An 11 kg battery slides sideways into a driverless truck and plugs itself in at the end of its travel. It needs something to slide on and be guided by.
Datum: x from the truck's centre (left is minus), y from its front face, z from the mounting plate's top.
- The battery fills x −318 to −78 and y 42 to 168. It rests on two runners, 12 wide and 4 high, set 5 in from its long sides; its belly is flat between them.
- It must reach its floating socket within 1 mm sideways.
- The mounting plate has M5 threads at x −260 and −140, y 85 and 125.
- A frame post begins at y 172; in front, stay behind y 36. The battery's underside should end up 5 to 8 above the plate.
- Technicians change the battery by hand. 200 a year.

Sliding and guiding need only a smooth floor and two low walls, so a channel folded from 2 mm sheet does the whole job. Galvanised DX51D needs no paint, which the runners would scrape off.

Inside, the channel is 127 wide for a battery of 126, which leaves 0.5 mm on each side. The tray itself can shift 0.25 mm on its M5 screws, so the battery arrives within 0.75 mm of its place, and the socket allows 1 mm. The outside, y 39.5 to 170.5, stays 1.5 mm short of the frame post. The walls stand 25 high and hold the lowest 19 mm of the battery.

The floor lifts the runners by 2 mm, so the battery's underside sits 6 above the plate. Four 5.5 mm holes take low-headed M5 screws. They lie between the runners, where 4 mm is free under the battery, so a head under 3 mm high doesn't catch. The tray is 238 long and starts 2 mm inside the battery's outer end.

The model, in build123d:

```python
"""Battery tray."""

from build123d import *

CUT = Mode.SUBTRACT
CLEAR = {3: 3.4, 4: 4.5, 5: 5.5, 6: 6.6, 8: 9}


def grid(us, vs):
    return [(u, v) for u in us for v in vs]


SKIN = 2
ARCH_HALF = 350
TUBE_W = 30
SHIM_T = 2
SIDE_T = 8
FRAME_HALF = ARCH_HALF - TUBE_W - SHIM_T - SIDE_T
BATTERY_X = (-FRAME_HALF - SIDE_T, -78)
BATTERY_Y = (42, 168)
TRAY_SCREWS = grid((-260, -140), (85, 125))


def across(x):
    """The plane square to X at x; its sketch coordinates are (y, z)."""
    return Plane.YZ.offset(x)


def level(z):
    return Plane.XY.offset(z)


def outline(plane, corners):
    """A closed sketch through corners (u, v) or (u, v, radius)."""
    with BuildSketch(plane) as sketch:
        Polygon(*[c[:2] for c in corners], align=None)
        for c in corners:
            if len(c) > 2:
                fillet(sketch.vertices().sort_by_distance((*c[:2], 0))[0], c[2])
    return sketch.sketch


def folded(plane, path, thickness, radius):
    """The section of a bent sheet. The path runs along its outer face and turns left at each bend."""
    points = [Vector(*p) for p in path]
    normals = [Vector(a.Y - b.Y, b.X - a.X).normalized() for a, b in zip(points, points[1:])]
    inner = [p + (m + n) * (thickness / (1 + m.dot(n))) for p, m, n in zip(points, [normals[0], *normals], [*normals, normals[-1]])]
    side = lambda line, r: [(p.X, p.Y, r) if 0 < k < len(line) - 1 else (p.X, p.Y) for k, p in enumerate(line)]
    return outline(plane, side(points, radius + thickness) + side(inner, radius)[::-1])


def bosses(plane, points, diameter, height, mode=Mode.ADD):
    """Cylinders that stand on the plane; a negative height goes the other way."""
    with Locations(*[Location(plane) * Pos(u, v, height / 2) for u, v in points]):
        Cylinder(diameter / 2, abs(height), mode=mode)


def holes(plane, points, diameter, depth):
    bosses(plane, points, diameter, depth, CUT)


y0, y1 = BATTERY_Y[0] - SKIN - 0.5, BATTERY_Y[1] + SKIN + 0.5
with BuildPart() as part:
    extrude(folded(across(BATTERY_X[0] + 2), [(y0, 25), (y0, 0), (y1, 0), (y1, 25)], SKIN, SKIN), BATTERY_X[1] - BATTERY_X[0] - 2)
    holes(level(0), TRAY_SCREWS, CLEAR[5], SKIN)

result = part.part
```
